The supply's earth and the motor's earth are both screwed to an aluminium post at a drive's front corner. Electricians will undo them many times, and the soft post shouldn't wear under the terminals. Positions are from the drive's lower left corner.
- Two M4 screws, 8 mm long with 8 mm heads, enter the post at (5.3, 13.3) and (10.9, 5). Their threads go right through the post's top, which is about 6.5 mm thick there, with a hollow beneath.
- The part lies on the post's milled top and joins both terminals.
- The plastic cover leaves a corner open to x 16.3 and y 18.7, cut off by a line from (16.3, 8.3) to (8.8, 18.7).
- Contact must stay good for years in cabinet air.
- 20,000 a year.

Steel takes the wear that the aluminium can't. DC01 is cheap and stamps cleanly, and nickel plating keeps both contact faces from rusting.

The plate is 1.5 mm thick. With a 1 mm terminal on it, 5.5 mm of each screw stay in the post, well over one diameter. The plate measures 15.5 × 18 mm with one corner cut off, and follows the cover's opening at a gap of 0.5 mm or more. Both screw heads lie wholly on it.

The holes are 4.3 mm. Two screws also stop the plate from turning when a terminal is tightened. The corners have a 1 mm radius, and the blanks are tumbled before plating, so no burr lifts the plate off its seat or cuts a finger.

The part in build123d (millimetres):

```python
"""Earth plate."""

import math
from build123d import *

EARTH_CORNER = ((0, 0), (15.5, 0), (15.5, 7.8), (8.2, 18), (0, 18))
EARTH_PLATE_T = 1.5
EARTH_HOLE = 4.3
EARTH_SCREWS = ((5.3, 13.3), (10.9, 5))
CUT = Mode.SUBTRACT


def slope(length, degrees):
    return length * math.tan(math.radians(degrees))


def outline(points):
    """A flat face through (a, b) or (a, b, corner radius), facing +z."""
    if sum(p[0] * q[1] - q[0] * p[1] for p, q in zip(points, [*points[1:], points[0]])) < 0:
        points = points[::-1]
    spots, stops = [Vector(*p[:2]) for p in points], []
    for k, p in enumerate(points):
        here, radius = spots[k], p[2] if len(p) > 2 else 0
        back, on = (spots[k - 1] - here).normalized(), (spots[(k + 1) % len(spots)] - here).normalized()
        half = math.radians(back.get_angle(on)) / 2
        reach = radius / math.tan(half)
        stops.append((here + back * reach, here + (back + on).normalized() * (radius / math.sin(half) - radius), here + on * reach) if radius else (here,))
    edges = []
    for stop, following in zip(stops, [*stops[1:], stops[0]]):
        edges += [Edge.make_three_point_arc(*stop)] if len(stop) == 3 else []
        edges += [Edge.make_line(stop[-1], following[0])] if (stop[-1] - following[0]).length > 1e-6 else []
    return Face(Wire(edges))


def across(axis, at, way=1):
    """The plane across an axis; its own x and y are the next two axes (X: y, z; Y: z, x; Z: x, y)."""
    normal, first = {"X": ((1, 0, 0), (0, 1, 0)), "Y": ((0, 1, 0), (0, 0, 1)), "Z": ((0, 0, 1), (1, 0, 0))}[axis]
    return Plane(Vector(normal) * at, first, Vector(normal) * way)


def pull(axis, start, end, points, draft=0, mode=Mode.ADD):
    """Extrudes an outline along an axis; with draft it narrows from start to end."""
    way = 1 if end > start else -1
    face, reach = outline([(p[0], way * p[1], *p[2:]) for p in points]), Vector(0, 0, abs(end - start))
    add(across(axis, start, way).location * (Solid.extrude_taper(face, reach, draft) if draft else Solid.extrude(face, reach)), mode=mode)


def rounds(axis, start, end, spots, d, draft=0, mode=Mode.ADD):
    """Bosses, pins or holes along an axis; with draft they narrow from start to end."""
    way, length = 1 if end > start else -1, abs(end - start)
    one = Solid.make_cone(d / 2, d / 2 - slope(length, draft), length) if draft else Solid.make_cylinder(d / 2, length)
    add([across(axis, start, way).location * Pos(a, way * b) * one for a, b in spots], mode=mode)


with BuildPart() as plate:
    pull("Z", 0, EARTH_PLATE_T, [(*p, 1) for p in EARTH_CORNER])
    rounds("Z", 0, EARTH_PLATE_T, EARTH_SCREWS, EARTH_HOLE, mode=CUT)

result = plate.part
```
